The joystick unit of a ride-on field cart needs a seat at the end of its arm, a level round bar of 20 mm diameter. Take the centre of the bar's end face as datum; your piece is welded to that face.

The unit's base is 76 mm wide and 196 mm long, its lower edge rounded by 5 mm, with its rear edge 12 mm ahead of the datum and its underside 46 mm below. Two M5 screws enter from beneath, 50 and 115 mm ahead. The stick stands 134 mm ahead. A 12 mm cable gland leaves the unit's rear wall 26 mm below the datum and points back at the arm. The cable carries an 18 mm round plug that must pass through.

Riders pull themselves up on it, so allow 250 N downward at the front screw. Bare forearms brush past. Rain and dust. One only.

An angle does this: a back welded to the bar and a shelf under the unit. It is one 5 mm plate, laser cut and bent once with a 10 mm inside radius.

The back is 66 mm tall, from 15 mm above the arm's axis to the underside of the shelf. The shelf is 135 mm long, so it ends just under the stick, where the hand pushes. Its 64 mm width stays inside the unit's 76 mm, and the free corners are rounded by 8 mm for forearms.

A 20 mm window in the back lets the plug through and clears the gland. It is also the weakest section: 250 N × 112.5 mm = 28 N m on 44 by 5 mm of plate is 153 MPa. S355 leaves a factor of 2.3. The window lies close to the bend, so it is drilled after bending and stays round. The two screw holes are 5.5 mm. It is painted once welded to the arm.

CAD program (OpenSCAD, mm):

```openscad
// Joystick holder. An angle on the arm's end: the outer corner on the x axis, the shelf toward +y, the back up.
// The datum, the centre of the arm's end face, lies 51 mm above the origin.

$fn = 96;
eps = 0.01;

CLEAR = 5.5;  // clearance hole, M5
HOLDER_T = 5;
HOLDER_W = 64;
HOLDER_TOP = 15;   // from the arm's axis
HOLDER_DROP = 46;  // from the arm's axis
HOLDER_L = 135;    // length from the arm's end face
HOLDER_SCREWS = [50, 115];
HOLDER_CORNER = 8;
HOLDER_BEND_R = 10;
HOLDER_WINDOW = 20;  // the bus plug passes through it
HOLDER_WINDOW_Z = 26;

HOLDER_H = HOLDER_T + HOLDER_DROP + HOLDER_TOP;

function arc(c, r, from, to, steps = 24) =
    [for (i = [0:steps]) let (a = from + (to - from) * i / steps) [c + r * cos(a), c + r * sin(a)]];

// Sheet with one square bend: the outer corner at the origin, the legs along +x and +y.
module angle_section(leg_x, leg_y, thickness, radius) {
    c = radius + thickness;
    polygon(concat(
        [[leg_x, 0], [leg_x, thickness]],
        arc(c, radius, 270, 180),
        [[thickness, leg_y], [0, leg_y]],
        arc(c, radius + thickness, 180, 270)
    ));
}

// Outline of one leg, from just below the x axis up to its two round corners.
module leg_outline(length) {
    hull() {
        translate([-HOLDER_W / 2, -eps])
            square([HOLDER_W, HOLDER_CORNER]);
        for (side = [-1, 1])
            translate([side * (HOLDER_W / 2 - HOLDER_CORNER), length - HOLDER_CORNER])
                circle(HOLDER_CORNER);
    }
}

difference() {
    intersection() {
        rotate([90, 0, 90])
            linear_extrude(HOLDER_W, center = true)
                angle_section(HOLDER_L, HOLDER_H, HOLDER_T, HOLDER_BEND_R);

        // corners of the shelf
        translate([0, 0, -eps])
            linear_extrude(HOLDER_H + 2 * eps)
                leg_outline(HOLDER_L);

        // corners of the back
        translate([0, HOLDER_L + eps, 0])
            rotate([90, 0, 0])
                linear_extrude(HOLDER_L + 2 * eps)
                    leg_outline(HOLDER_H);
    }

    for (y = HOLDER_SCREWS)
        translate([0, y, -eps])
            cylinder(d = CLEAR, h = HOLDER_T + 2 * eps);

    translate([0, HOLDER_T + eps, HOLDER_WINDOW_Z])
        rotate([90, 0, 0])
            cylinder(d = HOLDER_WINDOW, h = HOLDER_T + 2 * eps);
}
```
